- An upright to which a clamp-on switch can be fixed on a gantry's bridge, above the permanent slow-down switch, while the best slow-down height is being found.
- Datum: the foot of the permanent switch's bracket, an upright plate 8 thick and 195 high.
- The bracket has two M5 threads on its centre line, 85 and 115 above the datum.
- Clamping height wanted: anywhere from 200 to 280 above the datum.
- The clamp takes a flat up to 30 wide and 8 thick.
- Load: the switch's 150 g, and a 50 N pull on its cable.
- Dry hall with oily dust; the piece may be taken off again.
- Four a year.

A plain flat is all the clamp needs. I make it 25 x 6 and 220 long. It starts 70 above the datum and ends at 290, so 95 mm stand free above the bracket and cover the wanted heights with 10 to spare.

The cable's 50 N at the top bends it most when it pulls the rail away from the bracket. The rail then bends at the upper screw, 290 - 115 = 175 below the top, where the hole narrows it: 50 x 175 / ((25 - 5.5) x 6² / 6) = 75 MPa, well within the 235 MPa of S235.

Two 5.5 mm holes, 15 and 45 from the lower end, match the bracket's threads; two screws also stop it from turning. There are no slots or further holes, because the clamp sets the height.

It is laser-cut with its holes, tumbled, and zinc plated rather than painted, since a clamp would scrape paint off.

The part in FreeCAD (millimetres):

```python
"""Switch rail, lying flat. Its origin is its middle, 180 above the datum, and its +y points up."""

import FreeCAD as App
import Part
from FreeCAD import Vector

CLEAR = {5: 5.5, 6: 6.6, 8: 9, 10: 11, 12: 13.5, 16: 17.5}  # ISO 273, medium
SLOW_RAIL, SLOW_RAIL_Z, SLOW_RAIL_SCREWS = (25, 220, 6), 180, (85, 115)


def plate(size, *patterns, radius=3):
    """A rectangular plate on z = 0; each pattern is (diameter, centres)."""
    piece = Part.makeBox(*size, Vector(-size[0] / 2, -size[1] / 2, 0))
    corners = [e for e in piece.Edges if e.BoundBox.ZLength > size[2] / 2]
    piece = piece.makeFillet(radius, corners)
    for d, spots in patterns:
        for x, y in spots:
            piece = piece.cut(Part.makeCylinder(d / 2, size[2], Vector(x, y, 0)))
    return piece


result = plate(SLOW_RAIL, (CLEAR[5], [(0, z - SLOW_RAIL_Z) for z in SLOW_RAIL_SCREWS]))
Part.show(result)
```
